Fitters set a drive belt's tension by pushing a sliding plate along the back of a wall. This part is the fixed abutment for that push, and must allow fine setting and locking with a hand tool.

- The plate is 8 mm thick and 24 mm wide, and lies flat on the wall.
- The wall is 7 mm thick and has two M4 threads, 8 mm either side of the plate's centre line.
- With the plate in mid-travel, its end face is 12 mm from the line through those threads. It moves 3 mm either way.
- The push is up to 330 N. It should act at the middle of the plate's thickness, 4 mm off the wall.
- Quantity: 1,000 a year.

An M4 jack screw through a plain block gives the fine setting, and a nut on it locks it. The block is milled from 6061-T6 flat bar, 10 x 26 x 8 mm.

The jack thread runs through the 10 mm width, 2.5 diameters of engagement, and lies 4 mm off the wall, so it meets the plate at mid-thickness. Two 4.5 mm holes, 16 mm apart, take the screws into the wall; 3.75 mm of metal remains between each hole and the jack thread.

The push tries to tip the block about its edge, 5 mm from the screws: 330 x 4 / 5 = 264 N, or 132 N on each M4 screw, which is little. The face stands 7 mm from the plate at mid-travel and still 4 mm away at the near end. The cross hole is drilled in a jig.

CAD program (CadQuery, mm):

```python
"""Tension block."""

import cadquery as cq

CLEAR = {3: 3.4, 4: 4.5, 5: 5.5, 6: 6.6}
TENSION_T = 8
JACK_T = 10
JACK_SCREW = 8


def make_tension_block():
    """z = 0 is the face on the wall, and -z points away from the wall; the sliding plate lies towards +x."""
    return (
        cq.Workplane("XY", origin=(0, 0, -TENSION_T))
        .box(JACK_T, 26, TENSION_T, centered=(True, True, False))
        .edges("|Z")
        .fillet(1)
        .faces(">Z")
        .workplane(origin=(0, 0, 0))
        .pushPoints([(0, -JACK_SCREW), (0, JACK_SCREW)])
        .hole(CLEAR[4])
        .faces(">X")
        .workplane(origin=(0, 0, -TENSION_T / 2))
        .hole(4)
    )


result = make_tension_block()
```
